The wire feeder of a soldering robot hangs beside the moving head, and this bracket joins the two.

Datum: x right from the head's middle, y to the rear, z up.

- Head side: a flat face at x = 71. M4 screws come through it from the left at y = -5, z = 143 and 168.
- Feeder: its plate has its rear face at y = -10 and M4 threads at x = 114.5 and 167.5, z = 141 and 168. Screws come from behind.
- A sensor lead, up to 5 mm thick, leaves the plate rearward at x = 131, z = 148 and must get through.
- The feed motor fills the space behind the plate below z = 110.
- Load: feeder with a full spool, 2 kg, its middle near x = 141. The head accelerates along x at up to 24 m/s².
- Indoors, flux fumes. Make 200 a year.

Screws enter this bracket along two axes, so it has to be thick enough for threads in its end. A straight 6061 bar, 101 × 41 × 10 mm, milled and powder-coated, does it without a fold or weld.

Standing on edge, it is stiff against the weight: 20 N × 70 mm on a section of 10 × 41² / 6 = 2800 mm³ gives 0.5 MPa. The height comes from the screw spacing, not from strength. Acceleration adds 2 × 24 = 48 N along the bar.

The left end has two M4 threads, 10 mm deep, in the middle of the thickness. Four counterbored holes take the feeder's screws, with heads 3.5 mm deep and 6.5 mm of metal under them. A 5.5 mm hole passes the sensor lead.

The bar ends at x = 172, which leaves only 0.5 mm outside the right-hand counterbores. That rim carries no load.

The part in CadQuery (millimetres):

```python
"""Feeder arm."""

import cadquery as cq


def grid(xs, ys):
    return [(x, y) for x in xs for y in ys]


PITCH = {3: 0.5, 4: 0.7, 5: 0.8, 6: 1, 8: 1.25}  # ISO 261
CORE = {3: 2.5, 4: 3.3, 5: 4.2, 6: 5, 8: 6.8}
CLEAR = {3: 3.4, 4: 4.5, 5: 5.5, 6: 6.6, 8: 9}  # ISO 273
SPOT = {3: 6.5, 4: 8, 5: 10, 6: 11}  # counterbores
BEAM_Z = 560
HEAD_X = -252
HEAD_RIGHT = 71
MOUNT_FRONT = -16
ARM_Z, ARM_T, ARM_END, ARM_SCREW_Z = (135, 176), 10, 172, (143, 168)
FEED_X, FEED_Z = -111 - HEAD_X, 636 - BEAM_Z
FEED_T = 6
FEED_SCREWS = grid((-26.5, 26.5), (65, 92))
SENSOR_LEAD, SENSOR_LEAD_D = (-10, 72), 5.5  # its lead leaves to the rear

ARM_Y = MOUNT_FRONT + FEED_T
ARM_SCREWS = grid((ARM_Y + ARM_T / 2,), ARM_SCREW_Z)

end = cq.Workplane("YZ", origin=(HEAD_RIGHT, 0, 0))
rear = cq.Workplane("XZ", origin=(FEED_X, ARM_Y + ARM_T, FEED_Z))

arm = cq.Workplane("XY").box(
    ARM_END - HEAD_RIGHT, ARM_T, ARM_Z[1] - ARM_Z[0], centered=False
).translate((HEAD_RIGHT, ARM_Y, ARM_Z[0]))

# A blind thread, with the core hole two pitches deeper.
arm = (
    arm.copyWorkplane(end)
    .pushPoints(ARM_SCREWS)
    .circle(4 / 2)
    .cutBlind(10)
    .copyWorkplane(end)
    .pushPoints(ARM_SCREWS)
    .circle(CORE[4] / 2)
    .cutBlind(10 + 2 * PITCH[4])
)

arm = (
    arm.copyWorkplane(rear)
    .pushPoints(FEED_SCREWS)
    .circle(CLEAR[4] / 2)
    .cutBlind(ARM_T)
    .copyWorkplane(rear)
    .pushPoints(FEED_SCREWS)
    .circle(SPOT[4] / 2)
    .cutBlind(3.5)
    .copyWorkplane(rear)
    .pushPoints([SENSOR_LEAD])
    .circle(SENSOR_LEAD_D / 2)
    .cutBlind(ARM_T)
)

result = arm
```
